This is the first bone of a robot hand's middle finger. Datum: the knuckle's axis; y toward the palm, z toward the tip.

- Pivots at z 0 and z 35.2, each round a tongue 8.2 mm wide. Their rivets are 2.5 mm, with a 2 mm tail through the last 0.6 mm.
- A drive pin, 2.5 x 12 mm, pulls at y 7.3, z 6.8 with 730 N at worst. After a knock on the finger's back it must run freely along an arc through (6.1, 10.8) to (3.4, 13.8). Its middle 7.8 mm carries the 2 mm drive link, whose eye is 4.6 mm across, and on each side of that a sleeve 3.5 mm across.
- Inside pass two links, 5.6 mm over both, from (-3.4, 6.1) to (6.7, 36.9), and a 3.8 mm spring from (-3.4, 6.1) to the far pivot. These places are for a straight finger; the end at (-3.4, 6.1) sits on the knuckle's tongue, which stays still as the finger bends.
- The finger bends 78 degrees. Neighbouring fingers stand 19 mm away; stay within 15 mm of width.
- 500 a year.

Links, spring and pin all work inside this bone, so it is a channel: two cheeks 2.2 mm thick with 8.4 mm between them, 12.8 mm wide in all. That leaves 0.1 mm on each side of the tongues. A waist below the tip's pivot thins the cheeks to 1.8 mm at z 26.7.

The drive pin presses on 1.8 mm of each cheek: 365 N / (1.8 x 2.5 mm) = 81 MPa. I choose 7075 aluminium for that, milled, since 500 a year won't pay for a casting die, and black anodised.

The pin's hole is a curved slot 2.6 mm wide, along the given arc. A 1 mm wall closes the back from z 14.3 to 31, and a bridge from z 12.6 to 20 ties the cheeks together on the palm side. The bridge is cut away underneath to y 7.8, up to z 14.3, so that the pin's sleeves pass when the finger folds.

A round groove in the back wall, 5 mm across, gives the spring room as it leans backward. It leaves only 0.4 mm of that wall at z 14.3, and runs out at z 22. Each rivet hole steps to 2 mm for the last 0.6 mm, where the rivet's shoulder stops.

The part in FreeCAD (millimetres):

```python
"""Middle proximal segment."""

import math
import FreeCAD as App
import Part
from FreeCAD import Vector

FINGER_W = 12.8
CHANNEL_W = 8.4
PIVOT_D = 2.5
DRIVE_PIN_D = 2.5  # 5 kg on a straight finger's tip pull on it with 730 N: 1030 MPa in hardened steel, and 180 MPa across the eyes of the drive link
ANCHOR = (-3.4, 6.1)
CRANK = (7.3, 6.8)
FOLD_SLOT, FOLD_SLOT_W = [CRANK, (6.1, 10.8), (3.4, 13.8)], DRIVE_PIN_D + 0.1
BACK_AT_ROOT, BACK_AT_EAR, ROOT_Z, FINGER_WALL, CHANNEL_DEPTH, CHANNEL_R = -7.7, -4.2, 6, 1, 13.9, 2.6
BACK_WINDOW_TOP, BRIDGE_FROM = 14.3, 12.6
MIDDLE_BRIDGE_TO = 20
SLEEVE_WAY_Y = 7.8  # floor of the back's window, under the bridge: the pin's sleeves pass there as the finger folds
SPRING_D = 3.8
SPRING_WAY_D, SPRING_WAY_GAP = 5, 0.15  # a groove in the channel's floor keeps the coils off the edge of the back's window as the finger bends


def band(circles):
    """An outline that runs anticlockwise round circles (u, v, r); a negative r is a hollow, 0 a sharp corner."""
    circles = [(*c, 0)[:3] for c in circles]
    pairs = list(zip(circles, circles[1:] + circles[:1]))
    outward = [math.atan2(b[1] - a[1], b[0] - a[0]) - math.acos((a[2] - b[2]) / math.dist(a[:2], b[:2])) for a, b in pairs]
    on = lambda c, t: Vector(c[0] + c[2] * math.cos(t), c[1] + c[2] * math.sin(t), 0)
    edges = []
    for (a, b), t, t_next in zip(pairs, outward, outward[1:] + outward[:1]):
        edges.append(Part.LineSegment(on(a, t), on(b, t)).toShape())
        if b[2]:
            sweep = (t_next - t) % math.tau - math.tau * (b[2] < 0)
            edges.append(Part.Arc(on(b, t), on(b, t + sweep / 2), on(b, t_next)).toShape())
    return Part.Face(Part.Wire(edges))


def oblong(u0, u1, v0, v1, r):
    return band([(u0 + r, v0 + r, r), (u1 - r, v0 + r, r), (u1 - r, v1 - r, r), (u0 + r, v1 - r, r)])


def across(side_outline, x0, x1):
    """A solid from an outline in (y, z)."""
    solid = side_outline.extrude(Vector(0, 0, x1 - x0))
    solid.Placement = App.Placement(Vector(x0, 0, 0), App.Rotation(Vector(1, 1, 1), 120))
    return solid


def deep(front_outline, y0, y1):
    """A solid from an outline in (x, z)."""
    solid = front_outline.extrude(Vector(0, 0, y1 - y0))
    solid.Placement = App.Placement(Vector(0, y1, 0), App.Rotation(Vector(1, 0, 0), 90))
    return solid


def slot_arc(start, middle, end, width):
    """A slot with round ends along an anticlockwise arc."""
    start, middle, end = (Vector(u, v, 0) for u, v in (start, middle, end))
    centre, r = Part.Arc(start, middle, end).toShape().Curve.Center, width / 2
    out = [(p - centre).normalize() * r for p in (start, middle, end)]
    ahead = [Vector(-o.y, o.x, 0) for o in out]
    return Part.Face(Part.Wire([
        Part.Arc(start + out[0], middle + out[1], end + out[2]).toShape(),
        Part.Arc(end + out[2], end + ahead[2], end - out[2]).toShape(),
        Part.Arc(end - out[2], middle - out[1], start - out[0]).toShape(),
        Part.Arc(start - out[0], start - ahead[0], start + out[0]).toShape(),
    ]))


def arch_points(z, x0, x1, foot, crown):
    """From (x1, foot) over the crown to (x0, foot)."""
    middle, half, high = (x0 + x1) / 2, (x1 - x0) / 2, crown - foot
    points = []
    for k in range(401):
        t = k * math.pi / 400
        rise = math.sin(t) if 0 < k < 400 else 0
        points.append(Vector(middle + half * math.cos(t), foot + high * rise, z))
    return points


def arch(z, x0, x1, foot, crown, steps=8):
    """A cubic spline through evenly spaced points of the arch, upright at both ends."""
    fine = arch_points(z, x0, x1, foot, crown)
    run = [0]
    for a, b in zip(fine, fine[1:]):
        run.append(run[-1] + (b - a).Length)
    points = [fine[0]]
    for k in range(1, steps):
        s = run[-1] * k / steps
        i = max(j for j, d in enumerate(run) if d <= s)
        points.append(fine[i] + (fine[i + 1] - fine[i]) * ((s - run[i]) / (run[i + 1] - run[i])))
    points.append(fine[-1])

    # slopes at the points that make the curvature continuous
    way = Vector(0, math.copysign(run[-1] / steps, crown - foot), 0)
    slopes = [way] + [Vector(0, 0, 0) for k in range(1, steps)] + [way * -1]
    for _ in range(40):
        for i in range(1, steps):
            slopes[i] = ((points[i + 1] - points[i - 1]) * 3 - slopes[i - 1] - slopes[i + 1]) * 0.25

    after = [p + m * (1 / 3) for p, m in zip(points, slopes)]
    before = [p - m * (1 / 3) for p, m in zip(points, slopes)]
    poles = [points[0], after[0]]
    poles += [after[i] * 2 - before[i + 1] for i in range(1, steps)]
    poles += [before[-1], points[-1]]
    curve = Part.BSplineCurve()
    curve.buildFromPolesMultsKnots(poles, [4] + [1] * (steps - 1) + [4], [float(k) for k in range(steps + 1)], False, 3)
    return curve.toShape()


def back_y(length, z):
    return BACK_AT_ROOT + (BACK_AT_EAR - BACK_AT_ROOT) * (z - ROOT_Z) / (length - ROOT_Z)


RIVET_TAIL_D = 2
RIVET_TAIL_L = 0.6


def rivet_holes(at, grip):
    """Through both ears of a fork; the rivet's shoulder stops on a step in the far one."""
    mouth, way = Vector(grip / 2, *at), Vector(-1, 0, 0)
    return [Part.makeCylinder(RIVET_TAIL_D / 2, grip, mouth, way), Part.makeCylinder(PIVOT_D / 2, grip - RIVET_TAIL_L, mouth, way)]


def proximal_holes(length):
    return [hole for z in (0, length) for hole in rivet_holes((0, z), FINGER_W)]


def channel_plane(length):
    """Square to the segment's back, with its x across the finger and its origin on the channel's floor."""
    lean = math.degrees(math.atan(back_y(length, 1) - back_y(length, 0)))
    return App.Placement(Vector(0, back_y(length, -6) + FINGER_WALL, -6), App.Rotation(Vector(1, 0, 0), -lean))


def spring_way(length):
    """The groove, from the tip's pivot toward the root, along the spring where that leans farthest to the back."""
    lean = math.asin(math.hypot(*ANCHOR) / length)
    along = Vector(0, -math.sin(lean), -math.cos(lean))
    shift = Vector(0, math.cos(lean), -math.sin(lean)) * ((SPRING_WAY_D - SPRING_D) / 2 - SPRING_WAY_GAP)
    return Part.makeCylinder(SPRING_WAY_D / 2, length - BRIDGE_FROM, Vector(0, 0, length) + shift, along)


def crowned(z, back, back_crown, belly):
    half, belly_crown = FINGER_W / 2 + 0.8, 1.6
    ends = [Vector(x, y, z) for x, y in ((half, back + back_crown), (half, belly - belly_crown), (-half, belly - belly_crown), (-half, back + back_crown))]
    return Part.Wire([
        arch(z, -half, half, back + back_crown, back),
        Part.LineSegment(ends[0], ends[1]).toShape(),
        arch(z, -half, half, belly - belly_crown, belly),
        Part.LineSegment(ends[2], ends[3]).toShape(),
    ])


length = 35.2
bridge_to = MIDDLE_BRIDGE_TO
fold_slot = FOLD_SLOT

half, gap, top = FINGER_W / 2, CHANNEL_W / 2, length + 5
part = across(band([(0, 0, 3.4), (6.6, 0.6, -3), (*CRANK, 3.2), (6.6, length - 15.2, 3.4), (8.2, length - 7.2, -4.4), (0, length, 3.6), (-8.6, length - 5.4), (-8.6, 9.8)]), -half, half)
part = part.common(Part.makeLoft([crowned(-5, back_y(length, -5), 5.6, 11), crowned(top, back_y(length, top), 1.8, 8.2)], True, True))

for side in (-1, 1):  # the waist below the ears
    low, middle, high = Vector(side * 6.5, length - 14, 0), Vector(side * 6, length - 8.5, 0), Vector(side * 6.5, length - 3, 0)
    waist = Part.Wire([Part.Arc(low, middle, high).toShape(), Part.LineSegment(high, low).toShape()])
    part = part.cut(deep(Part.Face(waist), -9, 12))

channel = oblong(-gap, gap, 0, CHANNEL_DEPTH, CHANNEL_R).extrude(Vector(0, 0, length + 14))
channel.Placement = channel_plane(length)
part = part.cut(channel)
part = part.cut(spring_way(length))
part = part.cut(deep(oblong(-gap, gap, -8, BRIDGE_FROM, 1.6), -9, 12))
part = part.cut(deep(oblong(-gap, gap, -8, BACK_WINDOW_TOP, 1.6), -9, SLEEVE_WAY_Y))
part = part.cut(deep(oblong(-gap, gap, length - 4.2, top + 3, 1.6), -9, 12))
part = part.cut(deep(oblong(-gap, gap, bridge_to, top + 3, 2.6), 1, 12))
part = part.cut(across(slot_arc(*fold_slot, FOLD_SLOT_W), -half, half))
for hole in proximal_holes(length):
    part = part.cut(hole)

result = part.removeSplitter()
Part.show(result)
```
